The steel front of a switch's fan tray needs a dark, wipeable cover that carries the labels. It is fitted over parts already in place. 4,000 are needed a year, for indoor use.

Sizes are from the centre of the front:
- The front is 174 mm long. Its two ends, each 13 mm long, are 43.6 mm high with 1 mm corners.
- Between the ends the flat is 37.6 mm high and runs into folds of 2.4 mm outside radius. The folds stop short of each end, by 2.4 mm at the top and 4.7 mm at the bottom; in these gaps the flat is only 36.4 mm high.
- Screws with knobs of 11.2 mm diameter stand at 81 mm to each side. Their ferrules must sit on bare steel.
- A lamp lens of 5.8 mm diameter stands 53 mm to the left and 0.7 mm proud.

The cover only has to look even and stay put, so it is polycarbonate film, 0.25 mm thick, with an adhesive back. A steel-rule die cuts it in one stroke.

It must pass over the knobs, so each needs an opening wider than 11.2 mm. I take 14 mm. Round a screw at 81 mm that reaches 88 mm, past the end of the front at 87 mm, so the openings become notches open to the outside. A tighter hole wouldn't stay closed either: even one of 11.2 mm reaches 86.6 mm, and the film ends at 86.5 mm.

The lamp's hole is 6.4 mm, which leaves 0.3 mm all round the lens for placing by hand. The middle is 38.6 mm high, so the film covers the flat and runs 0.5 mm onto each fold, where the steel has dropped by only 0.05 mm. At the gaps beside the ends its outer 1.1 mm has no steel behind it, but the film is held on both sides of each gap.

The film's ends stop 0.5 mm inside the steel's edges: it is 173 mm long over all, with each end 12 mm long and 42.6 mm high. If they were exactly as large as the steel, a film placed 0.3 mm off would overhang by 0.3 mm, and that edge can catch and peel. With the 0.5 mm, such a film still lies 0.2 mm inside the edge. A narrow rim of bare steel shows round the ends.

The part in OpenSCAD (millimetres):

```openscad
// Overlay. Adhesive film on the face, notched so that the captive screws seat on bare steel.

$fn = 96;

FACE_W = 174;
EAR_H = 43.6;
EAR_W = 13;
EAR_R = 1;
EAR_INSET = 0.5;  // the film's ends stop this far inside the steel's edges
OVERLAY_T = 0.25;
OVERLAY_H = 38.6;
NOTCH_D = 14;
SCREW_X = 81;
LAMP_X = -53;
WINDOW_D = 6.4;

// An ear at the +X end, rounded at its outer corners only.
module ear() {
    w = EAR_W - 2 * EAR_INSET;
    h = EAR_H - 2 * EAR_INSET;

    translate([(FACE_W - EAR_W) / 2, 0])
        hull() {
            translate([-w / 2, -h / 2])
                square([w / 2, h]);
            for (y = [-1, 1])
                translate([w / 2 - EAR_R, y * (h / 2 - EAR_R)])
                    circle(r = EAR_R);
        }
}

// A slot that starts round the screw and runs out through the end of the film.
module notch() {
    hull()
        for (x = [SCREW_X, SCREW_X + NOTCH_D])
            translate([x, 0])
                circle(d = NOTCH_D);
}

module both_ends() {
    for (side = [0, 1])
        mirror([side, 0])
            children();
}

linear_extrude(OVERLAY_T)
    difference() {
        // The face between its folds, with an ear at each end.
        union() {
            // reaches the middle of each ear, so that they overlap
            square([FACE_W - EAR_W, OVERLAY_H], center = true);
            both_ends() ear();
        }

        both_ends() notch();

        // window
        translate([LAMP_X, 0])
            circle(d = WINDOW_D);
    }
```
